Design the right-hand side of a small table drawer. It joins the drawer front to the back and also guides the drawer, which opens 182 mm.

Lengths run rearward from the plane where the side meets the front; heights are from the running surface.
- The front offers 17 mm of wood ahead of that plane.
- The drawer back is 12 mm thick, from 256 to 268 mm. The bottom is 4 mm plywood.
- With the drawer shut, the support under the side begins at 3 mm. A bar above it, 51 mm up, stops the drawer from tipping.
- A guide's face stands 135.6 mm from the drawer's midline.
- The table's back wall is at 385 mm.

Keep 250 mm clear inside the drawer. It holds 2 kg, and a hard pull against its stop puts 100 N through this side. Heated rooms, 35 to 65% humidity. Sixty a year.

Sliding wood on wood for years needs a hard, close grain, so this is maple, routed from planed board and waxed on its running faces.

The side is 380 mm long behind the front, 112 mm more than the box needs. With the drawer open, 195 mm still lies between support and tipping bar; ending at the back would leave 83 mm. It also stops 5 mm short of the table's wall.

At 50 mm high it has 1 mm to swell under the bar. At 9 mm thick, with its outer face 135 mm from the midline, it has 0.6 mm of play at the guide and leaves 252 mm inside.

A sliding dovetail, 8 mm long with 8 degree flanks, locks into the front, so the pull does not rest on glue alone. The groove for the bottom, 6 mm up, and the upright housing for the back are both 3 mm deep, which leaves 6 mm of wood.

The model, in FreeCAD:

```python
"""Right drawer side.

y runs rearward, and the side meets the front at y = -195, so the brief's lengths are y + 195.
x = 0 is the drawer's midline, and z = 0 the running surface.
"""

from math import radians, tan

import FreeCAD as App
import Part
from FreeCAD import Vector

HEIGHT = 780
GLUE = 0.1
BOX_X = 135
BOX_H = 50
SIDE_REAR = 185
SIDE_T = 9
LAND_Y, TAIL_L, TAIL_ANGLE = -195, 8, 8  # sliding dovetails
BACK_Y = 61
BACK_T = 12
BOTTOM_T = 4
BOTTOM_UP = 6
GROOVE = 3
SIDE_X = BOX_X - SIDE_T / 2
BOTTOM_X = BOX_X - SIDE_T + GROOVE


def tail(x, grow=0.0):
    """A sliding dovetail seen from above."""
    half, neck = SIDE_T / 2 + grow, SIDE_T / 2 + grow - TAIL_L * tan(radians(TAIL_ANGLE))
    points = [
        Vector(x - half, LAND_Y - TAIL_L, 0),
        Vector(x + half, LAND_Y - TAIL_L, 0),
        Vector(x + neck, LAND_Y, 0),
        Vector(x - neck, LAND_Y, 0),
    ]
    return Part.Face(Part.makePolygon(points + points[:1]))


hand = 1

# With the groove for the bottom and the housing for the back
side = Part.makeBox(SIDE_T, SIDE_REAR - LAND_Y, BOX_H, Vector(hand * SIDE_X - SIDE_T / 2, LAND_Y, 0))
side = side.fuse(tail(hand * SIDE_X).extrude(Vector(0, 0, BOX_H)))
bottom = Part.makeBox(2 * BOTTOM_X, HEIGHT, BOTTOM_T + 2 * GLUE, Vector(-BOTTOM_X, -HEIGHT / 2, BOTTOM_UP))
back = Part.makeBox(2 * BOTTOM_X, BACK_T + 2 * GLUE, 2 * BOX_H, Vector(-BOTTOM_X, BACK_Y - GLUE, -BOX_H / 2))
side = side.cut(bottom).cut(back).removeSplitter()

result = side
Part.show(result)
```
